- This piece joins the elbow servo's carrier to the fork that forms the rest of a desktop arm's forearm.
- Datum: the carrier's flat mounting face, and the centre of its pattern of four M3 holes on a 14 mm circle, two of them on the forearm's line.
- The elbow axis runs 14.5 mm above that face. The carrier's body reaches 18.5 mm forward of the pattern centre.
- The fork's web is a flat face square to the forearm, 25 mm wide, with the same pattern, two of its holes one above the other. Its centre should lie within 2 mm of the elbow axis's height.
- The screws that hold the fork have 2.4 mm heads, on the carrier's side.
- Bending moment: up to 1.08 N m in the arm's vertical plane.
- 2,000 are needed a year.

Two flat faces at right angles, each with the same hole pattern, call for one bend. At 2,000 a year I cut the blank by laser and fold it on a brake, from 2 mm 5052-H32.

The long leg lies under the carrier, and the short leg rises in front of it. From the outer corner the long leg's pattern is 26 mm away. After 18.5 mm of carrier, a 2.4 mm head and 2 mm of sheet, 3.1 mm stay free.

The short leg's pattern is 15 mm up, which puts the fork 1.5 mm below the elbow axis. Its lowest hole is then 2.4 mm from the bend, and is drilled after folding so that it stays round.

Both legs are 25 mm wide with rounded ends. The moment bends them flatwise, the weak way. Through the long leg's first screw hole the stress is 1,080 / (21.8 × 2² / 6) = 74 MPa, well below the sheet's yield of about 190 MPa.

CAD program (build123d, mm):

```python
"""L bracket. Long leg on z = 0 along +x, short leg at x = 0.

The carrier's mounting face lies on z = 2, with its pattern centre at x = 26; forward along the arm is -x.
"""

from build123d import *

SHEET = 2
BEND_R = 2
M3_CLEAR = 3.2
HORN_CIRCLE = 14
PATTERN_BORE = 7.6
PATTERN_R = HORN_CIRCLE / 2
CROSS = [(PATTERN_R, 0), (0, PATTERN_R), (-PATTERN_R, 0), (0, -PATTERN_R)]
U_W = 25
L_LONG, L_SHORT = 26, 15  # the two patterns from the outer corner


def horn_pattern(bore=PATTERN_BORE):
    """A centre hole amid the four holes for the screws of the carrier or the fork."""
    with BuildSketch() as holes:
        Circle(bore / 2)
        with Locations(*CROSS):
            Circle(M3_CLEAR / 2)
    return holes.sketch


def bent_section(left, right, height, sheet=SHEET, radius=BEND_R, legs=(True, True)):
    """Section of a sheet that lies on y = 0 from left to right, and is bent up at one end or both."""
    with BuildSketch() as section:
        for inset, mode in ((0, Mode.ADD), (sheet, Mode.SUBTRACT)):
            x0, x1 = left + inset * legs[0], right - inset * legs[1]
            with BuildSketch(mode=mode) as block:
                Polygon((x0, inset), (x1, inset), (x1, height), (x0, height), align=None)
                corners = block.vertices().group_by(Axis.Y)[0].sort_by(Axis.X)
                fillet([corner for corner, leg in zip(corners, legs) if leg], radius + sheet - inset)
    return section.sketch


with BuildPart() as bracket:
    extrude(Plane.XZ * bent_section(0, L_LONG, L_SHORT, legs=(True, False)), U_W / 2, both=True)
    for plane, centre in ((Plane.XY, (L_LONG, 0)), (Plane.YZ, (0, L_SHORT))):
        with BuildSketch(plane):
            with Locations(centre):
                Circle(U_W / 2)
            if plane == Plane.YZ:
                split(bisect_by=Plane.XZ.offset(-L_SHORT), keep=Keep.BOTTOM)
        extrude(amount=SHEET)
        with BuildSketch(plane):
            with Locations(centre):
                add(horn_pattern())
        extrude(amount=SHEET, mode=Mode.SUBTRACT)

result = bracket.part
```
